Design the rocker arm that joins a drive wheel to a front castor. Datum: the floor under the drive axle; x rearward, y outward, z up.

- Pivot hub: 30 mm press seat at x -210, z 82.5.
- Wheel axle: x 0, z 82.5; 17 mm round with level flats 14 apart. A cap clamps it from below with two M6 screws 36 apart.
- Brake: against the arm's outer face, three M4 screws on an 83 mm circle round the axle, one straight above it.
- Castor plate: welded on at z 100, from x -355 to -322.
- Rubber buffers: undersides at z 143, at x 0 and -300. They must stop the arm at 3.3 degrees each way.
- Room: y 193 to 217.

The wheel pushes up with 510 N at y 272, the castor with 670 N at x -347, y 140. Motor torque peaks at 25 N m. 2,000 a year, left and right.

Everything except the twist lies in one upright plane, so the arm is a single 20 mm plate of S235. It is laser cut with stock left in the hub's bore and the axle's seat, which are then milled. The brake's three 4.5 mm holes are too narrow to laser through 20 mm, so they are drilled. It is zinc plated after the castor plate is welded on. Being the same from both faces, it fits left and right.

The thickness leaves 7 mm of steel beside each M6 thread in the edge. Wheel and castor push on opposite sides of the plate, so their twists oppose each other at the pivot. Up to there the plate carries each in full: 510 N x 65 mm is 33 N m and shears it by 11 MPa, 670 N x 67 mm is 45 N m and shears the thinner nose by 23 MPa. Between wheel and pivot it is 32 mm deep: 510 N x 185 mm and the motor's 25 N m give 35 MPa, or 40 MPa together with the twist. S235 of this thickness yields at 225 MPa.

The axle's seat opens downward and is 13.6 mm high. The 14 mm flats stand 0.4 mm proud, so the cap bears on the axle and not on the arm. Two ears beside the seat take the lower brake screws. Two horns rise to z 130.5 and 137.4; their heights differ because their distances from the pivot do.

CAD program (CadQuery, mm):

```python
"""Swing arm, drawn flat: x is the brief's x, y is the height above the floor, and z = 0 is the middle of the plate, at the brief's y 207."""

import math
import cadquery as cq

SIDES = (-1, 1)  # ahead of the axle, behind it
CLEAR = {3: 3.4, 4: 4.5, 5: 5.5, 6: 6.6, 8: 9}  # clearance holes, ISO 273
TOP_Z = 158
SHELF_Z = 100
WHEEL_D = 165
AXLE_Z = WHEEL_D / 2
FLATS = 14
BRAKE_PCD = 83
PIVOT_X = -210
HUB_D = 30
ARM_T = 20
ARM_LOW = 68
NOSE_X = -355
NOSE_LOW = 80
CAP_PITCH = 36
CLAMP_GAP = 0.4
SEAT_W = 17.2
BUMP_BUFFER, HORN_W, ROCK = (25, 15), 22, 3.3
HORNS = (0, -300)
HORN_Z = [round(TOP_Z - BUMP_BUFFER[1] - (HORN_W / 2 - 3 + abs(x - PIVOT_X)) * math.sin(math.radians(ROCK)), 1) for x in HORNS]

BRAKE_ANGLES = [math.radians(120 * k) for k in range(3)]  # the brake's own x is up
CLAMP_Z = AXLE_Z - FLATS / 2 + CLAMP_GAP
CLAMP_W, CLAMP_THREAD = CAP_PITCH + 16, 16
BRAKE_SCREWS = [(BRAKE_PCD / 2 * math.sin(a), AXLE_Z + BRAKE_PCD / 2 * math.cos(a)) for a in BRAKE_ANGLES]


def arm_outline():
    """From the nose, along the underside, round the clamp between its two ears for the brake, and back over the two horns."""
    ear, ear_z = (CLAMP_W / 2 + 3, CLAMP_W / 2 + 17), ARM_LOW - 13
    rear, front = ([(x + HORN_W / 2 + 4, SHELF_Z), (x + HORN_W / 2, z), (x - HORN_W / 2, z), (x - HORN_W / 2 - 4, SHELF_Z)] for x, z in zip(HORNS, HORN_Z))
    under = [(NOSE_X, NOSE_LOW), (PIVOT_X, ARM_LOW), (-ear[1] - 12, ARM_LOW), (-ear[1], ear_z), (-ear[0], ear_z), (-ear[0], CLAMP_Z), (ear[0], CLAMP_Z), (ear[0], ear_z), (ear[1], ear_z)]
    over = [(ear[1], AXLE_Z), (ear[0], SHELF_Z + 2), (HORN_W / 2 + 2, SHELF_Z + 12), *rear[1:3], (-HORN_W / 2 - 2, SHELF_Z + 12), (-ear[1], SHELF_Z)]
    points = [*under, *over, *front, (NOSE_X, SHELF_Z)]
    return cq.Sketch().polygon([*points, points[0]]).vertices().fillet(3).reset()


arm = cq.Workplane("XY").placeSketch(arm_outline()).extrude(ARM_T / 2, both=True)
hub = cq.Workplane("XY").center(PIVOT_X, AXLE_Z).circle(HUB_D / 2 + 10).extrude(ARM_T / 2, both=True)
bore = cq.Workplane("XY").center(PIVOT_X, AXLE_Z).circle(HUB_D / 2).extrude(ARM_T, both=True)
brake_holes = cq.Workplane("XY").pushPoints(BRAKE_SCREWS).circle(CLEAR[4] / 2).extrude(ARM_T, both=True)
seat = (
    cq.Workplane("XY", origin=(0, AXLE_Z - FLATS / 4, 0))
    .box(SEAT_W, FLATS * 1.5, 2 * ARM_T)
    .edges("|Z")
    .fillet(3)
)
clamp_holes = (
    cq.Workplane("XZ", origin=(0, CLAMP_Z, 0))
    .pushPoints([(side * CAP_PITCH / 2, 0) for side in SIDES])
    .circle(3)
    .extrude(-CLAMP_THREAD)
)

result = arm.union(hub).cut(bore).cut(brake_holes).cut(seat).cut(clamp_holes)
```
